Datum: body centre, underside of the case at z 0; mm.
- Carries a mini servo's drive between cover (z 1.6) and gear housing (z 16.4); frame opening 36.5 × 15.7.
- Four 1.6 screws pass at x ±16.4, y ±6.
- Axes at y 0: output x 6.1, middle x −2.5, motor x −9.25.
- Motor 12 × 12, face z 15.5, boss 4 × 0.8, M1.6 holes at y ±4.5. Its 3.5 pinion, up to z 18.45, meshes an 11.1 wheel on the middle axis from z 17.35.
- Two 1.485 pins: middle, thrust at z 17.3, 90 N shared with the housing; above the motor, thrust at z 21, inside a turning bell of 5.7 bore.
- Output bearing 4 × 7 × 2, underside z 18.7. A 2 mm shaft rises through it from a sensor, 9 square, face z 15.5, screwed 6 each side.
- Board 12.8 wide, top z 3.2. Lead neck 5.4 wide, top z 5, at the output end.
- 50,000 a year.

Everything here is located from one deck, so I mould deck and walls together in PA6-GF30. The walls are 1 mm and the deck 1.5 mm thick.

The hard spot is the pin above the motor. A hood 5.4 mm across covers the pinion and holds that pin, leaving 0.15 mm a side inside the bell. Its wall is cut away from 0.95 mm beyond the motor axis, because the wheel's tips come within 1.2 mm of it. The room inside narrows upward to 3.8 mm. The window's edges therefore lean a little over 3° and the mould shuts there without a slide.

Both pin sockets are 1.47 mm, a 0.015 mm press. The middle one runs through the whole deck and its thrust boss, 1.8 mm; the hood gives 1.7 mm.

The output bearing is pressed on a 4.03 mm spigot. Its 2.3 mm bore lets the sensor shaft through and still leaves a wall of almost 0.9 mm.

The part in build123d (millimetres):

```python
"""Middle case."""

from collections import namedtuple
from math import radians, tan
from build123d import *

LENGTH = 36.0
WIDTH = 15.2
CORNER_R = 0.7
DRAFT = 0.6
SHUT_OFF = 3  # lean of the edges at which the mould's halves shut on each other
LOW_SEAM, HIGH_SEAM = 1.6, 16.4
WALL = 1.0
TOP_WALL = 0.9
STEP_PLAY = 0.05  # a side, in the stepped seams
LEAD_IN, BEVEL = 0.3, 0.2  # on seats and sockets; on small parts
NYLON_PRESS, PIN_PRESS = 0.03, 0.015  # interference in the mouldings: of bearings and bushes, and of the gear pins
CRUSH, CRUSH_R, CRUSH_LEAD = 0.045, 0.25, 0.3  # crush ribs and pips
SCREW_X, SCREW_Y = 16.4, 6.0
CLEAR_D = 1.7
PILOT_D = 1.4
POST_R, TOP_POST_R, BAY_R, INSIDE_R = 1.7, 1.6, 0.4, 0.3
OUTPUT_X = 6.1
LAST_CENTRES, FIRST_CENTRES = 8.6, 6.75  # the moulds' core pins are trimmed to these, and to the seats' diameters, after the first shots
MIDDLE_X = OUTPUT_X - LAST_CENTRES
MOTOR_X = MIDDLE_X - FIRST_CENTRES
BREAK = 0.1  # chamfer on turned edges
PIN_D = 1.5
PIN_PLAY = 0.015  # H7/f7 in the pinions, off the pin; with the teeth it leaves just under 1 degree of free play at the output
SOCKET_D = PIN_D - PIN_PLAY - PIN_PRESS
DECK_UNDER, DECK_Z = 15.5, 17.0
THRUST_D, THRUST_Z = 3.2, 17.3
PIN_PAD_D, PIN_PAD_T, MOTOR_GAP = 3.6, 0.9, 0.3  # the middle pin runs through the deck and stands on this pad, beside the motor
TONGUE_T, TONGUE_Z = 1.2, 19.8  # at both ends; they guide the top case before the pins meet their bushes
HOOD_D, HOOD_BORE, HOOD_OPEN_X, HOOD_UNDER, HOOD_Z, SECOND_PIN_Z = 5.4, 3.8, 0.95, 18.7, 21.0, 19.3
SPIGOT_FOOT_D, SPIGOT_Z, SPIGOT_BORE = 5.0, 18.7, 2.3
RIB_T, POT_RIB_H, LEDGE_OUT, MOTOR_LEDGE_X = 0.9, 2.8, 0.7, -12.8
Bearing = namedtuple("Bearing", "bore outside width race")
LOWER = Bearing(4.0, 7.0, 2.0, 5.2)  # MR74
SPIGOT_D = LOWER.bore + NYLON_PRESS
MOTOR_D = 12.0
MOTOR_BOSS_D = 4.0
MOTOR_BOSS_H = 0.8
MOTOR_SCREW_Y = 4.5
MOTOR_CLEAR_D, MOTOR_SINK_D, MOTOR_SINK, PILOT_PLAY = 1.8, 3.4, 0.2, 0.05
MOTOR_SEAT_D, MOTOR_SEAT_TOP = MOTOR_BOSS_D + PILOT_PLAY, DECK_UNDER + MOTOR_BOSS_H + BREAK
POT_W, POT_H, POT_BOSS_D, POT_BOSS_H = 9.0, 3.8, 3.5, 0.6
POT_SCREW_SPAN = 12.0
POT_POST_D = 3.2
POT_PILOT_TOP = 16.2
POT_PLAY, POT_PROUD, POT_CRUSH_PITCH = 0.1, 0.05, 5.4  # to the ribs, taken up by crush ribs; over the posts, so that both heads clamp it as they seat
POT_SCREW_X = [OUTPUT_X + side * POT_SCREW_SPAN / 2 for side in (-1, 1)]
POT_RIB_X = [OUTPUT_X + side * (POT_W / 2 + POT_PLAY + RIB_T / 2) for side in (-1, 1)]
BOARD_T = 0.8
BOARD_Z = 2.4
BOARD_LEDGE_X = [MOTOR_LEDGE_X, *POT_RIB_X]
WIRE_D = 1.0
LEAD_Z = BOARD_Z + BOARD_T + WIRE_D / 2
NECK_W = 5.4
NECK_H = 2.6
NOTCH_TOP = LEAD_Z + NECK_H / 2
CORNERS = [(sx * SCREW_X, sy * SCREW_Y) for sx in (-1, 1) for sy in (-1, 1)]
BASE = (Align.CENTER, Align.CENTER, Align.MIN)
HANG = (Align.CENTER, Align.CENTER, Align.MAX)


def lean(z):
    """How far the case's walls stand in at height z; they are widest at the low seam."""
    return abs(z - LOW_SEAM) * tan(radians(DRAFT))


def outline(z, inset=0.0, longer=0.0):
    """The outside of the case at height z."""
    with BuildSketch(Plane.XY.offset(z)) as plan:
        RectangleRounded(LENGTH - 2 * (lean(z) + inset - longer), WIDTH - 2 * (lean(z) + inset), CORNER_R)
    return plan.sketch


def bay(z, inset, post_r, corner_r=BAY_R):
    """The room between the walls and the four screw posts, at height z."""
    with BuildSketch(Plane.XY.offset(z)) as plan:
        Rectangle(LENGTH - 2 * inset, WIDTH - 2 * inset)
        with GridLocations(2 * (SCREW_X + post_r), 2 * (SCREW_Y + post_r), 2, 2):
            RectangleRounded(4 * post_r, 4 * post_r, post_r, mode=Mode.SUBTRACT)
        if corner_r:
            fillet([v for v in plan.vertices() if abs(v.X) > LENGTH / 2 - inset - 0.01 or abs(v.Y) > WIDTH / 2 - inset - 0.01], corner_r)
    return plan.sketch


def grommet_notch():
    """The notch in the output end's wall, with a flared mouth and leaning flanks"""
    throat = LOW_SEAM + 2 * LEAD_IN
    flank = [(NECK_W / 2 + LEAD_IN, LOW_SEAM), (NECK_W / 2, throat), (NECK_W / 2 - (NOTCH_TOP - throat) * tan(radians(SHUT_OFF)), NOTCH_TOP)]
    with BuildPart() as notch:
        with BuildSketch(Plane.YZ.offset(LENGTH / 2)):
            Polygon(*flank, *[(-y, z) for y, z in reversed(flank)], align=None)
        extrude(amount=2 * WALL, both=True)
    return notch.part


def pinion_room():
    """The room under the hood. It narrows from the motor's seat, so that the edges of its window lean by 3 degrees"""
    with BuildPart() as room:
        with Locations((MOTOR_X, 0, MOTOR_SEAT_TOP)):
            Cone(MOTOR_SEAT_D / 2, HOOD_BORE / 2, HOOD_UNDER - MOTOR_SEAT_TOP, align=BASE)
    return room.part


half_way = (LOW_SEAM + HIGH_SEAM) / 2
with BuildPart() as hood:  # covers the motor pinion and carries the second gear's pin
    with Locations((MOTOR_X, 0, DECK_Z)):
        Cylinder(HOOD_D / 2, HOOD_Z - DECK_Z, align=BASE)
    with Locations((MOTOR_X + HOOD_OPEN_X + HOOD_D / 2, 0, DECK_Z)):
        Box(HOOD_D, HOOD_D, HOOD_Z - DECK_Z, align=BASE, mode=Mode.SUBTRACT)
    with Locations((MOTOR_X, 0, HOOD_UNDER)):
        Cylinder(HOOD_BORE / 2, HOOD_Z - HOOD_UNDER, align=BASE)
with BuildPart() as room:  # for motor, potentiometer and board
    loft([bay(z, WALL + lean(z), POST_R + lean(z)) for z in (LOW_SEAM, DECK_UNDER)], ruled=True)
    fillet(room.faces().sort_by(Axis.Z)[-1].edges(), INSIDE_R)
step_inset, step_post_r = lean(HIGH_SEAM) + TOP_WALL + STEP_PLAY, TOP_POST_R + STEP_PLAY
with BuildPart() as tongues:
    with BuildSketch(Plane.XY.offset(DECK_Z - LEAD_IN)):
        with GridLocations(LENGTH - 2 * step_inset - TONGUE_T, 0, 2, 1):
            RectangleRounded(TONGUE_T, 2 * (SCREW_Y - step_post_r), BAY_R)
    extrude(amount=TONGUE_Z - DECK_Z + LEAD_IN, taper=DRAFT)
    chamfer(tongues.edges().group_by(Axis.Z)[-1], LEAD_IN)
with BuildPart() as pin_pad:
    with Locations((MIDDLE_X, 0, DECK_UNDER)):
        Cylinder(PIN_PAD_D / 2, PIN_PAD_T, align=HANG)
    with Locations((MOTOR_X, 0, DECK_UNDER)):
        Cylinder(MOTOR_D / 2 + MOTOR_GAP, PIN_PAD_T, align=HANG, mode=Mode.SUBTRACT)
windows = [pinion_room(), grommet_notch()]
with BuildPart() as case:
    extrude(outline(LOW_SEAM), HIGH_SEAM - LOW_SEAM, taper=DRAFT)
    # The gear deck stands up into the top case and locates it
    extrude(bay(HIGH_SEAM, step_inset, step_post_r), DECK_Z - HIGH_SEAM)
    chamfer(case.faces().sort_by(Axis.Z)[-1].edges(), LEAD_IN)
    add(room.part, mode=Mode.SUBTRACT)
    add([hood.part, tongues.part, pin_pad.part])
    with Locations((MIDDLE_X, 0, DECK_Z)):
        Cylinder(THRUST_D / 2, THRUST_Z - DECK_Z, align=BASE)
    with Locations((OUTPUT_X, 0, DECK_Z)):  # spigot for the lower bearing
        Cylinder(SPIGOT_FOOT_D / 2, SPIGOT_Z - DECK_Z, align=BASE)
        Cylinder(SPIGOT_D / 2, SPIGOT_Z + LOWER.width - BREAK - DECK_Z, align=BASE)
    chamfer(case.edges().filter_by(GeomType.CIRCLE).filter_by(lambda e: abs(e.radius - SPIGOT_D / 2) < 1e-6).sort_by(Axis.Z)[-1], LEAD_IN)
    fillet(case.edges().filter_by(GeomType.CIRCLE).filter_by(lambda e: abs(e.radius - SPIGOT_FOOT_D / 2) < 1e-6).sort_by(Axis.Z)[0], INSIDE_R)
    # Ribs that key the potentiometer, and the posts for its screws
    with BuildSketch(Plane.XY.offset(DECK_UNDER)):
        with Locations(*[(x, 0) for x in POT_RIB_X]):
            Rectangle(RIB_T, WIDTH - WALL)
    extrude(amount=-POT_RIB_H)
    with Locations(*[(x, 0, DECK_UNDER) for x in POT_SCREW_X]):
        Cone(POT_POST_D / 2 - POT_H * tan(radians(DRAFT)), POT_POST_D / 2, POT_H - POT_PROUD, align=HANG)
    with Locations((OUTPUT_X, 0, DECK_UNDER)):
        Box(POT_W + 2 * POT_PLAY, POT_W, POT_H, align=HANG, mode=Mode.SUBTRACT)
        with GridLocations(POT_W + 2 * (CRUSH_R - CRUSH), POT_CRUSH_PITCH, 2, 2):  # crush ribs keep it from turning
            Cylinder(CRUSH_R, POT_RIB_H - 2 * CRUSH_LEAD, align=HANG)
            with Locations((0, 0, 2 * CRUSH_LEAD - POT_RIB_H)):
                Cone(CRUSH_R - POT_PLAY - 2 * CRUSH, CRUSH_R, CRUSH_LEAD, align=HANG)
    # Ledges that the board lies against
    top = BOARD_Z + BOARD_T
    grow = lean(DECK_UNDER) - lean(top)
    with BuildSketch(Plane.XY.offset(DECK_UNDER)):
        with Locations(*[(x, side * (WIDTH / 2 - WALL - grow)) for x in BOARD_LEDGE_X for side in (-1, 1)]):
            Rectangle(RIB_T + 2 * grow, 2 * LEDGE_OUT)
    extrude(amount=top - DECK_UNDER, taper=DRAFT)
    with Locations((MOTOR_X, 0, DECK_UNDER)):
        Cylinder(MOTOR_SEAT_D / 2, MOTOR_SEAT_TOP - DECK_UNDER, align=BASE, mode=Mode.SUBTRACT)
        Cone(MOTOR_BOSS_D / 2 + LEAD_IN, MOTOR_SEAT_D / 2, LEAD_IN, align=BASE, mode=Mode.SUBTRACT)
        with GridLocations(0, 2 * MOTOR_SCREW_Y, 1, 2):
            Cylinder(MOTOR_CLEAR_D / 2, DECK_Z - DECK_UNDER, align=BASE, mode=Mode.SUBTRACT)
    with Locations(*[(MOTOR_X, side * MOTOR_SCREW_Y, DECK_Z) for side in (-1, 1)]):
        Cylinder(MOTOR_SINK_D / 2, MOTOR_SINK, align=HANG, mode=Mode.SUBTRACT)
    with Locations((OUTPUT_X, 0, DECK_UNDER)):
        Cylinder((POT_BOSS_D + POT_PLAY) / 2, POT_BOSS_H + BREAK, align=BASE, mode=Mode.SUBTRACT)
        Cone(POT_BOSS_D / 2 + LEAD_IN, (POT_BOSS_D + POT_PLAY) / 2, LEAD_IN, align=BASE, mode=Mode.SUBTRACT)
        Cylinder(SPIGOT_BORE / 2, HOOD_Z - DECK_UNDER, align=BASE, mode=Mode.SUBTRACT)
    for x, floor, mouth in ((MIDDLE_X, DECK_UNDER, THRUST_Z), (MOTOR_X, SECOND_PIN_Z, HOOD_Z)):  # pin sockets
        with Locations((x, 0, mouth)):
            Cylinder(SOCKET_D / 2, mouth - floor, align=HANG, mode=Mode.SUBTRACT)
            Cone(SOCKET_D / 2, SOCKET_D / 2 + BEVEL, LEAD_IN, align=HANG, mode=Mode.SUBTRACT)
    with Locations(*[(x, 0, POT_PILOT_TOP) for x in POT_SCREW_X]):
        Cylinder(PILOT_D / 2, POT_PILOT_TOP - DECK_UNDER + POT_H, align=HANG, mode=Mode.SUBTRACT)
    with Locations(*[(x, 0, DECK_UNDER - POT_H + POT_PROUD) for x in POT_SCREW_X]):
        Cone(CLEAR_D / 2, PILOT_D / 2, LEAD_IN, align=BASE, mode=Mode.SUBTRACT)
    with Locations(*[(x, y, half_way) for x, y in CORNERS]):  # screw holes, cored from both ends
        mouth_r = CLEAR_D / 2 + lean(half_way)
        Cone(CLEAR_D / 2, mouth_r, HIGH_SEAM - half_way, align=BASE, mode=Mode.SUBTRACT)
        Cone(mouth_r, CLEAR_D / 2, half_way - LOW_SEAM, align=HANG, mode=Mode.SUBTRACT)
    add(windows, mode=Mode.SUBTRACT)

result = case.part
```
